- Last gear and output shaft of a steering servo, in one; turns ±105°, 0.29 N·m at stall, 0.10 lasting.
- Datum: axis, z 0 at its lower end.
- Below: fixed journal of nylon with 30% glass, 5.4 mm, ending at z 2.6, which carries the gear; it may swell 0.04 when wet.
- Sensor shaft through the journal: 3 mm, flat 0.9 from the axis, up to z 6.5. No angular play and no side load allowed.
- Driving pinion: 12 teeth, module 0.475, 25°, shift +0.25, centres 10.925, z 1.5 to 6.4; ratio 34:12. A 14.6 mm wheel turns above it.
- Bush: 6.0 bore, z 9.4 to 11.1; O-ring 6 x 1.2 above.
- Steering arm: 25-tooth 5.9 mm spline up to z 16.8, 2.6 mm thread-forming screw.
- Fixed stop ribs from z 6.5 up, 3.6 mm off the axis and beyond.
- Walls 8.7 mm from the axis; up to z 1.5 a fixed lip stands 7.8 mm from it, under the wheel. 300,000 a year.

Acetal runs well on bronze, and moulding makes wheel, shaft and spline in one piece. The glass in the journal's nylon would scour the lower bore if it ran dry, so the bore must be greased at assembly; its wear is still to be tested. The tooth load is 0.29 / 0.008075 = 36 N, which I spread over a 4.4 mm face. The wheel is dished from both sides to a 1.4 mm web, to keep the moulding from sinking and pulling the teeth out of round.

The lower bore is 5.47 mm, so 0.03 mm of play remains when the journal swells. The shaft is 5.96 mm in the bush. At the spline's 5.4 mm root, with the 2.2 mm screw hole, the shear stress at stall is about 10 MPa.

The sensor's socket nips only the tip of its shaft, by 0.08 mm across the flat. Along the flat the shaft can float 0.2 mm each way, so the bearings take the side loads. A lug 2.6 mm wide reaches out to 6.8 mm and meets the stop ribs.

CAD program (build123d, mm):

```python
"""Output gear."""

from math import acos, cos, pi, radians, sin, tan
from build123d import *

ROOT_R = 0.3
LEAD_IN = 0.3
DRAFT = 0.6
SLOPE = tan(radians(DRAFT))
MESHES = [(0.3, 9, 50, 0.4, 20), (0.3, 10, 50, 0.4, 20), (0.4, 10, 35, 0.25, 25), (0.475, 12, 34, 0.25, 25)]
BACKLASH = (0.05, 0.05, 0.02, 0.01)
OUTPUT_END_PLAY = 0.15
FACES = (1.2, 1.5, 2.6, 4.4)
OUTPUT_Z = 24.3
OUTPUT_WHEEL_Z = 26.0
SPLINE_D, SPLINE_ROOT_D, SPLINE_TEETH, SPLINE_Z, SHAFT_TOP_Z = 5.9, 5.4, 25, 37.3, 41.1
HORN_HOLE, HORN_HOLE_DEPTH, HORN_MOUTH_D, HORN_MOUTH_DEPTH = 2.2, 8.0, 2.8, 0.6
BUSH_BORE, SHOULDER_D, HUB_D, BUSH_PLAY = 6.0, 6.8, 7.8, 0.04
SHAFT_D = BUSH_BORE - BUSH_PLAY
JOURNAL_D = 5.4
JOURNAL_PLAY = 0.07
JOURNAL_TOP_Z = 26.9
RIM_BORE, WEB_T = 11.8, 1.4
LUG_WIDTH = 2.6
LUG_R = 6.8
LUG_TOP_Z = 33.0
BUSH_LENGTH = 1.7
COLLAR_Z = 33.7
SHOULDER_Z = COLLAR_Z - OUTPUT_END_PLAY
RING_SEAT_Z = COLLAR_Z + BUSH_LENGTH
POT_SHAFT_D = 3.0
POT_FLAT = 0.9
SOCKET_FLOAT, SOCKET_GRIP, SOCKET_FLARE, SOCKET_LAND_Z, SOCKET_TOP_Z = 0.2, 0.08, 4, 29.5, 31.2
ON_BASE = (Align.CENTER, Align.CENTER, Align.MIN)


def up(z):
    return Plane.XY.offset(z)


def down(z):
    """The plane at z, seen from below: y runs the other way."""
    return Plane((0, 0, z), x_dir=(1, 0, 0), z_dir=(0, 0, -1))


def rim(shape, z, radius, x=0.0):
    """The round edges of this radius about (x, 0) at level z."""
    return [e for e in shape.edges().filter_by(GeomType.CIRCLE) if abs(e.radius - radius) < 0.02 and (e.arc_center - Vector(x, 0, z)).length < 0.01]


def teeth(module, count, shift, pressure_angle, backlash, phase):
    """An involute gear's outline with round roots; a tooth is centred at the angle phase."""
    angle, pitch_r = radians(pressure_angle), module * count / 2
    base_r, tip_r, root_r = pitch_r * cos(angle), pitch_r + module * (1 + shift), pitch_r - module * (1.25 - shift)
    thick = module * (pi / 2 + 2 * shift * tan(angle)) - backlash

    def half(r):
        roll = acos(min(base_r / r, 1))
        return thick / (2 * pitch_r) + tan(angle) - angle - tan(roll) + roll

    foot_r = root_r + module / 4
    start_r = max(base_r, foot_r)
    radii = [start_r + (tip_r - start_r) * (k / 4) ** 1.5 for k in range(5)]
    edges = []
    for k in range(count):
        mid, step = radians(phase) + 2 * pi * k / count, 2 * pi / count
        at = lambda r, a: Vector(r * cos(mid + a), r * sin(mid + a))
        for side in (-1, 1):
            edges.append(Edge.make_spline([at(r, side * half(r)) for r in radii]))
            if foot_r < base_r:
                edges.append(Edge.make_line(at(foot_r, side * half(base_r)), at(base_r, side * half(base_r))))
        edges.append(Edge.make_three_point_arc(at(tip_r, -half(tip_r)), at(tip_r, 0), at(tip_r, half(tip_r))))
        edges.append(Edge.make_three_point_arc(at(foot_r, half(start_r)), at(root_r, step / 2), at(foot_r, step - half(start_r))))
    face = Face(Wire(edges))
    return face if face.normal_at().Z > 0 else -face


def wheel_teeth(stage, toward):
    """The wheel of a mesh, with a gap at the angle where its pinion stands; it carries the backlash."""
    module, _, count, shift, pressure_angle = MESHES[stage]
    return teeth(module, count, -shift, pressure_angle, BACKLASH[stage], toward + 180 / count)


def flatted(grip=0.0, slide=0.0):
    """The section of the potentiometer's shaft; or of its socket, which grips it evenly across its flat, and in which it can slide so far each way along it."""
    with BuildSketch() as section:
        if slide:
            SlotOverall(POT_SHAFT_D + 2 * slide, POT_SHAFT_D - grip, rotation=90)
        else:
            Circle(POT_SHAFT_D / 2)
        with Locations((POT_FLAT - grip / 2, 0)):
            Rectangle(POT_SHAFT_D, 2 * POT_SHAFT_D, align=(Align.MIN, Align.CENTER), mode=Mode.SUBTRACT)
    return section.sketch


wheel, top, spline = OUTPUT_WHEEL_Z - OUTPUT_Z, SHAFT_TOP_Z - OUTPUT_Z, SPLINE_Z - OUTPUT_Z
dish, thrust = (FACES[3] - WEB_T) / 2, JOURNAL_TOP_Z - OUTPUT_Z
with BuildPart() as gear:
    # Wheel, dished from both sides, with hub, shoulder and stop lug
    extrude(up(wheel) * wheel_teeth(3, 180), amount=FACES[3])
    with Locations((0, 0, wheel), (0, 0, wheel + dish + WEB_T)):
        Cylinder(RIM_BORE / 2, dish, align=ON_BASE, mode=Mode.SUBTRACT)
    Cylinder(HUB_D / 2, wheel + dish, align=ON_BASE)
    fillet(rim(gear, wheel + dish, HUB_D / 2) + rim(gear, wheel + dish, RIM_BORE / 2) + rim(gear, wheel + dish + WEB_T, RIM_BORE / 2), ROOT_R)
    with Locations((0, 0, wheel + dish)):
        rise = SHOULDER_Z - OUTPUT_WHEEL_Z - dish
        Cone(SHOULDER_D / 2 + rise * SLOPE, SHOULDER_D / 2, rise, align=ON_BASE)
        Box(LUG_R, LUG_WIDTH, LUG_TOP_Z - OUTPUT_WHEEL_Z - dish, align=(Align.MIN, Align.CENTER, Align.MIN))
    # Shaft, parallel where the bush bears and drafted from there to the spline
    Cylinder(SHAFT_D / 2, RING_SEAT_Z - OUTPUT_Z, align=ON_BASE)
    with Locations((0, 0, RING_SEAT_Z - OUTPUT_Z)):
        rise = SPLINE_Z - RING_SEAT_Z
        Cone(SHAFT_D / 2, SHAFT_D / 2 - rise * SLOPE, rise, align=ON_BASE)
    with BuildSketch(up(spline)):
        flanks = [(SPLINE_ROOT_D, -0.42), (SPLINE_D, -0.12), (SPLINE_D, 0.12), (SPLINE_ROOT_D, 0.42)]
        turns = [(d / 2, 2 * pi * (k + part) / SPLINE_TEETH) for k in range(SPLINE_TEETH) for d, part in flanks]
        Polygon(*[(r * cos(a), r * sin(a)) for r, a in turns], align=None)
    extrude(amount=top - spline)
    with BuildSketch(Plane.XZ):
        Polygon((SPLINE_D / 2 - 0.2, top), (SPLINE_D / 2 + 0.1, top - LEAD_IN), (SPLINE_D / 2 + 0.1, top), align=None)
    revolve(axis=Axis.Z, mode=Mode.SUBTRACT)
    with Locations((0, 0, top)):
        CounterBoreHole(HORN_HOLE / 2, HORN_MOUTH_D / 2, HORN_MOUTH_DEPTH, HORN_HOLE_DEPTH)
    # Bore for the fixed journal
    with Locations(down(0)):
        CounterSinkHole((JOURNAL_D + JOURNAL_PLAY) / 2, JOURNAL_D / 2 + LEAD_IN, thrust, 90)
    # The potentiometer's socket nips only the last millimetre of its shaft, so that it passes the angle without play and no side load:
    # the shaft slides along its flat, and leans across it in the flared mouth
    land = up(SOCKET_LAND_Z - OUTPUT_Z) * flatted(SOCKET_GRIP, SOCKET_FLOAT)
    extrude(land, amount=SOCKET_TOP_Z - SOCKET_LAND_Z, mode=Mode.SUBTRACT)
    extrude(land, amount=SOCKET_LAND_Z - JOURNAL_TOP_Z, dir=(0, 0, -1), taper=-SOCKET_FLARE, mode=Mode.SUBTRACT)

result = gear.part
```
